- Two of these, 22 apart, form the cage that holds a tilt servo on an antenna tracker's turning neck.
- Datum: tilt axis, on the plate's inner face; y along the servo's width, z up, x outward.
- Neck: M3 threads at (±8.5, −39.5).
- Servo, 25 wide: M2.5 threads at (±9.9, 9.4), (±9.9, −33), used on one side only. A raised face, 17.4 wide, z −32.1 to −6.2 and cut away within 10.5 of the axis, stands out to x 3.8 and should place the servo.
- A disc, 20 across, turns on the axis from x 2 outward.
- Antenna arms sweep past at x 6.5.
- Three spacers, 4 across, with M2 threads, join the plates at (±16, −21), (0, 15.4).
- Loads: 0.98 N m about the axis; 77 N along y at the axis when the pan stop is hit.
- 1,000 a year, outdoors.

One symmetric plate serves both sides, so the shop makes a single part; on one side the four servo holes stay empty. It is milled from 6061-T6 flat bar and anodised.

The plate is 4 mm thick. An M3 button head then ends at x 5.65, below the sweeping arms. A window 17.6 mm wide takes the servo's raised face with 0.1 mm on each side and places it before the screws go in. A 21 mm hole clears the turning disc by 0.5 mm.

At 25.5 mm width, rails of 3.95 mm remain beside the window. Beside the disc's hole they narrow to 2.25 mm, the weakest section, so a hit on the pan stop is to be tested.

Three ears reach out to the spacers. They are thinned to 2 mm, so that an M2 x 6 screw has 4 mm of thread, and blended into the frame with a 1 mm radius.

The part in CadQuery (millimetres):

```python
"""Cage plate. Here x is the brief's y, y is its z, and z is its x, outward from the inner face."""

from math import acos, atan2, cos, sin
import cadquery as cq

CLOSE = {2: 2.2, 3: 3.2}
CAGE_T, CAGE_W, CAGE_TOP, CAGE_SHOULDER, CAGE_ARCH, CAGE_CORNER = 4, 25.5, 12, -35.6, -36.2, 1.2
CAGE_FEET = [(8.5, -39.5), (-8.5, -39.5)]
FOOT_R, ARCH_R = 3, 4.5
CAGE_WINDOW_W, CAGE_WINDOW_Z, CAGE_WINDOW_R = 17.6, -32.2, 2.2
CAGE_HUB_HOLE = 21
CAGE_HOLES = [(s * 9.9, z) for z in (9.4, -33) for s in (1, -1)]
CAGE_HOLE_D = 2.8
EAR_T, EAR_R, EAR_BLEND, EAR_ROOT, RELIEF_L = 2, 2.5, 3, 1, 28
SIDE_EAR, TOP_EAR = (16, -21), (0, 15.4)
EARS = [SIDE_EAR, (-SIDE_EAR[0], SIDE_EAR[1]), TOP_EAR]
SIDE_EAR_SPAN, TOP_EAR_SPAN = (-25.2, -11.5), 3.8


def upright_edge(x, y):
    """Selects the plate's upright edge at (x, y)."""
    return cq.selectors.NearestToPointSelector((x, y, CAGE_T / 2))


def rounded_polygon(corners):
    """A plate with an outline of (x, y, radius) corners."""
    shape = cq.Workplane("XY").polyline([c[:2] for c in corners]).close().extrude(CAGE_T)
    for x, y, r in corners:
        if r:
            shape = shape.edges("|Z").edges(upright_edge(x, y)).fillet(r)
    return shape


def cage_frame():
    """The thick part of a cage plate, about the tilt axis."""
    w, (foot_y, foot_z) = CAGE_W / 2, CAGE_FEET[0]
    out, low = foot_y + FOOT_R, foot_z - FOOT_R
    half = [
        (foot_y - FOOT_R - 1.1, CAGE_ARCH, ARCH_R - 1.5),
        (foot_y - FOOT_R + 0.6, low, FOOT_R - 0.2),
        (out, low, FOOT_R),
        (out, CAGE_SHOULDER - 1.7, 2),
        (w, CAGE_SHOULDER, 2),
        (w, CAGE_TOP, CAGE_CORNER),
    ]
    return rounded_polygon([*half, *[(-y, z, r) for y, z, r in half[::-1]]])


def cage_blank():
    """The frame with its three ears."""
    w, (ear_y, ear_z) = CAGE_W / 2, SIDE_EAR
    blank = cage_frame()
    for side in (1, -1):
        blank = blank.union(tangent_lobe((side * ear_y, ear_z), (side * w, SIDE_EAR_SPAN[0]), (side * w, SIDE_EAR_SPAN[1])))
    blank = blank.union(tangent_lobe(TOP_EAR, (-TOP_EAR_SPAN, CAGE_TOP), (TOP_EAR_SPAN, CAGE_TOP)))
    roots = [*[(s * w, z) for s in (1, -1) for z in SIDE_EAR_SPAN], (-TOP_EAR_SPAN, CAGE_TOP), (TOP_EAR_SPAN, CAGE_TOP)]
    edges = [blank.edges("|Z").edges(upright_edge(*root)).val() for root in roots]
    return blank.newObject(edges).fillet(EAR_BLEND)


def tangent_lobe(centre, a, b):
    """An ear round centre, with straight flanks that run to a and b."""
    centre, a, b = cq.Vector(*centre), cq.Vector(*a), cq.Vector(*b)

    def touch(p, other):
        d = p - centre
        angles = [atan2(d.y, d.x) + s * acos(EAR_R / d.Length) for s in (1, -1)]
        points = [centre + cq.Vector(cos(t), sin(t)) * EAR_R for t in angles]
        return max(points, key=lambda q: (q - p).normalized().dot(p - other))

    left, right = touch(a, b), touch(b, a)
    tip = centre + ((left + right) * 0.5 - centre).normalized() * EAR_R
    return (
        cq.Workplane("XY")
        .moveTo(left.x, left.y)
        .lineTo(a.x, a.y)
        .lineTo(b.x, b.y)
        .lineTo(right.x, right.y)
        .threePointArc((tip.x, tip.y), (left.x, left.y))
        .close()
        .extrude(CAGE_T)
    )


def cage_window():
    return (
        cq.Workplane("XY")
        .center(0, CAGE_WINDOW_Z / 2)
        .rect(CAGE_WINDOW_W, -CAGE_WINDOW_Z)
        .extrude(CAGE_T)
        .edges("|Z")
        .fillet(CAGE_WINDOW_R)
        .union(cq.Workplane("XY").circle(CAGE_HUB_HOLE / 2).extrude(CAGE_T))
    )


def ear_reliefs():
    """What is taken off the outside of the ears, blended into the frame."""
    floor = cq.Workplane("XY", origin=(0, 0, EAR_T))
    sides = floor.pushPoints([(s * (CAGE_W / 2 + 5), SIDE_EAR[1]) for s in (1, -1)]).rect(10, RELIEF_L).extrude(CAGE_T)
    top = floor.pushPoints([(0, CAGE_TOP + 5)]).rect(RELIEF_L, 10).extrude(CAGE_T)
    return sides.union(top).edges("<Z").fillet(EAR_ROOT)


plate = cage_blank().cut(ear_reliefs()).cut(cage_window())
for spots, d in ((CAGE_HOLES, CAGE_HOLE_D), (CAGE_FEET, CLOSE[3]), (EARS, CLOSE[2])):
    plate = plate.cut(cq.Workplane("XY").pushPoints(spots).circle(d / 2).extrude(CAGE_T))

result = plate
```
